- Takes the push of the actuator that raises a wheelchair's leg support, and passes it into a steel crossbar.
- Datum: the actuator pin's axis; x rearward, z up, with the legs down.
- Crossbar: solid, weldable, 35 mm deep from x -40 to -5, underside at z 40, top at z 70.
- Actuator end: eye 24 mm wide for a 10 mm pin, with a central slot 8.6 mm wide that ends 19 mm from the pin toward the rod. The rod is 25 mm thick.
- Seen from the lug, the rod points rearward and 14° down with the legs down. It swings up to 70° above rearward as they rise.
- Force: up to 7,200 N along the rod at any angle.
- 100 a year, outdoors.

With the legs up, the rod passes close behind the crossbar. A straight lug under the bar's rear edge would stand in its way, so this one is a hook: it leaves the eye forward and reaches the bar ahead of x -8.

It is laser-cut from 8 mm S355, which fits the 8.6 mm slot with 0.3 mm each side. The eye is reamed to 10 mm.

The worst case is full force with the legs up. The neck is about 25.5 mm wide. To be safe, the sum leaves out the 6 mm round in its inner corner and takes 23.5 mm, and the force then passes 20 mm from the middle: 7,200 × 20 / 736 = 196 MPa in bending, and about 220 MPa with the direct load. Yield is 355.

The root lies along the bar's underside and 26 mm up its front. Welds on two faces at right angles take the force as it turns.

The model, in CadQuery:

```python
"""Leg lug. Welded under the yoke, which is the crossbar, and up its front; it is hooked, as the actuator's rod swings up behind it.

It is drawn flat about the pin's axis: x rearward, y up (the brief's z), and z through the plate's thickness.
LEG_YOKE and LEG_HEAD, the middle of the crossbar and the pin, are (x, z) from the chair's own origin; the outline is moved to the pin."""

import cadquery as cq


def minus(a, b):
    return a[0] - b[0], a[1] - b[1]


LUG_T = 8
EYE_D = 10
LEG_YOKE = (307.5, 581)
LEG_YOKE_W = 35
LEG_YOKE_H = 30
LEG_YOKE_FRONT = LEG_YOKE[0] - LEG_YOKE_W / 2
LEG_YOKE_UNDER = LEG_YOKE[1] - LEG_YOKE_H / 2
LEG_HEAD = (330, 526)

(x, z), front, under = LEG_HEAD, LEG_YOKE_FRONT, LEG_YOKE_UNDER
outline = [(x - 18, z - 13, 20), (x + 13, z - 13, 12), (x + 13, z + 13, 12), (x - 8, z + 15, 6), (x - 8, under), (front, under), (front, under + 26), (front - 8, under + 26, 3),
           (front - 8, under - 6, 10)]
points = [minus(c, LEG_HEAD) for c in outline]

lug = cq.Workplane("XY").polyline(points).close().moveTo(0, 0).circle(EYE_D / 2).extrude(LUG_T)
for corner, p in zip(outline, points):
    if len(corner) > 2:
        lug = lug.edges(cq.selectors.NearestToPointSelector((*p, LUG_T / 2))).fillet(corner[2])

result = lug
```
